Behind the gear of a robot's shoulder drive, this housing holds the motor. Datum: z = 0 on the gear housing's rear face, +z into the gear.

- Gear housing: an 84 H6 bore, 9.5 mm deep, centres the motor. Five M3 on 100 mm, at 22.5, 90, 157.5, 202.5 and 337.5°; their key comes from behind.
- Shaft seal, 52 × 4 mm, its front at z = 9.5.
- Front ball bearing, 42 × 7 mm, from z = 4.5 to −2.5.
- Stator core, 76 mm, from z = −7.5 to −33.5, with windings 4 mm beyond. Its leads leave at 270° in a block 9.6 mm wide. Retaining compound holds the core and the front bearing's outer ring.
- End plate at z = −40, with a 76 mm spigot, 1.5 mm long. Six M3 on 84 mm, at 45, 135, 225, 240, 300 and 315°.
- Motor torque 2.7 N m at peak; the motor's heat must get out.
- 200 a year.

The gear tolerates little runout, so what counts is that nose, bearing seat and stator bore share one axis. That makes it a turned part. 6061 also leads the stator's heat away.

Bearing seat and stator bore both open to the rear and can be cut in one setting. The seal goes in from the front, up to a 1 mm shoulder that also stops the bearing. The 76.04 mm stator bore runs on to the end plate and centres its spigot.

The flange is 108 mm across and 4 mm thick. Behind it the body measures 93.5 mm, so the screw heads and their key pass outside it. Over the stator I turn it down to 81 mm. The wall there is 2.5 mm, and about 120 g are saved. A full rim, 9.2 mm long, stays at the rear for the end plate's threads. A 10 mm notch in that rim passes the leads and sets the stator's angle. The retaining compound takes the torque: 2.7 N m is 71 N at the bore, about 0.01 MPa over the core's 6200 mm².

CAD program (FreeCAD, mm):

```python
"""Heavy motor housing. z = 0 is the drive's mounting face; the brief's datum, the gear housing's rear face, lies at z = -19.5."""

from math import cos, radians, sin
import FreeCAD as App
import Part
from FreeCAD import Vector

BOND = 0.04
LEAD_IN = 0.5
EDGE = 0.3
REGISTER = 0.01  # H6/h6: each seat that centres a part of a reducer, or a bearing that carries one
PITCH = {2: 0.4, 2.5: 0.45, 3: 0.5, 4: 0.7, 5: 0.8, 6: 1}
CLEAR = {2: 2.4, 2.5: 2.9, 3: 3.4, 4: 4.5, 5: 5.5, 8: 9}
SEAL_WIDTH = 4
PILOT_LIP = 1.5
HUB_DEPTH = 2
PLATE_RIM = 3
STUD = 8
PILLAR_THREAD = STUD - PLATE_RIM + 1.2
MOTOR_FLANGE_THICK = 4
MOTOR_FLANGE_ANGLES = (22.5, 90, 157.5, 202.5, 337.5)  # uneven, so that the motor fits one way only
BRIDGE_SCREW_ANGLE = 30

# z = 0 is the face that the drive is bolted on, +z points to its output, +x to its bus plugs.
# Bearings are (bore, outside, width), bolt circles (diameter, count, first angle), screws (thread, length).
barrel = 94
flange = 16
roller = (92, 134, 18)
cup_length = 28
spline_width = 14
seal = (45, 52)
bearing = (30, 42, 7)
floor = 9.5
nose = 84
motor_flange = 108
motor_circle = 100
motor_screw = (3, 10)
stator = 76
stack = 26
end_turns = 4
lug = 10
lead_radius = 42

inner_top = flange + roller[2]
cup_top = inner_top - HUB_DEPTH
spline_top = cup_top - cup_length
spline_back = spline_top - spline_width
seal_back = spline_back - SEAL_WIDTH
wall = seal_back - 1 - bearing[2]
stack_top = wall - 1 - end_turns
stack_back = stack_top - stack
stator_back = stack_back - end_turns
back = stator_back - 1 - PILOT_LIP
gear_back = spline_back - floor
waist = (stator + 5, back + PILLAR_THREAD + 3, gear_back - MOTOR_FLANGE_THICK)
pillars = (2 * lead_radius, 4, 45)


def polar(diameter, count, first=0):
    """The centres of a bolt circle."""
    return [(diameter / 2 * cos(a), diameter / 2 * sin(a)) for a in (radians(first + 360 * k / count) for k in range(count))]


def outline(corners):
    """Points of a turned section whose corners are (diameter, z) or (diameter, z, chamfer)."""
    spots, points = [Vector(c[0] / 2, 0, c[1]) for c in corners], []
    for k, corner in enumerate(corners):
        if len(corner) > 2:
            for n in (k - 1, (k + 1) % len(spots)):
                points.append(spots[k] + (spots[n] - spots[k]).normalize() * corner[2])
        else:
            points.append(spots[k])
    return points


def turn(corners):
    points = outline(corners)
    half = Part.Face(Part.makePolygon(points + [points[0]]))
    return half.revolve(Vector(0, 0, 0), Vector(0, 0, 1), 360)


def drill(shape, z, spots, size, depth):
    """Holes that go up from z."""
    return shape.cut([Part.makeCylinder(size / 2, depth, Vector(x, y, z)) for x, y in spots])


def tap(shape, z, spots, size, depth):
    """Blind threads, drilled two pitches deeper."""
    shape = drill(shape, z, spots, size, depth)
    return drill(shape, z, spots, size - PITCH[size], depth + 2 * PITCH[size])


def motor_housing_section():
    """Its nose holds the input seal and the front bearing."""
    nose_fit, seat, stator_fit = nose - REGISTER, bearing[1] + BOND / 2, stator + BOND
    return [(seal[1], spline_back, EDGE), (nose_fit, spline_back, LEAD_IN), (nose_fit, gear_back), (motor_flange, gear_back),
            (motor_flange, waist[2], EDGE), (waist[0], waist[2]), (waist[0], waist[1]), (barrel - 0.5, waist[1]), (barrel - 0.5, back, LEAD_IN),
            (stator_fit, back, LEAD_IN), (stator_fit, stack_top), (stator - 2, stack_top), (stator - 2, wall, LEAD_IN),
            (seat, wall, EDGE), (seat, seal_back - 1), (seat - 2.5, seal_back - 1), (seat - 2.5, seal_back), (seal[1], seal_back)]


motor_screws = [polar(motor_circle, 1, angle)[0] for angle in MOTOR_FLANGE_ANGLES]

# Where the heat bridge is screwed through the end plate
bridge_screws = [polar(pillars[0], 1, side * BRIDGE_SCREW_ANGLE - 90)[0] for side in (1, -1)]

housing = turn(motor_housing_section())
housing = drill(housing, waist[2], motor_screws, CLEAR[motor_screw[0]], MOTOR_FLANGE_THICK)
housing = tap(housing, back, polar(*pillars) + bridge_screws, 3, PILLAR_THREAD)

# the notch clocks the stator by its lead-out
notch = Part.makeBox(lug, barrel / 2, stack_back - back, Vector(-lug / 2, -barrel * 3 / 4, back))
housing = housing.cut(notch)

result = housing
Part.show(result)
```
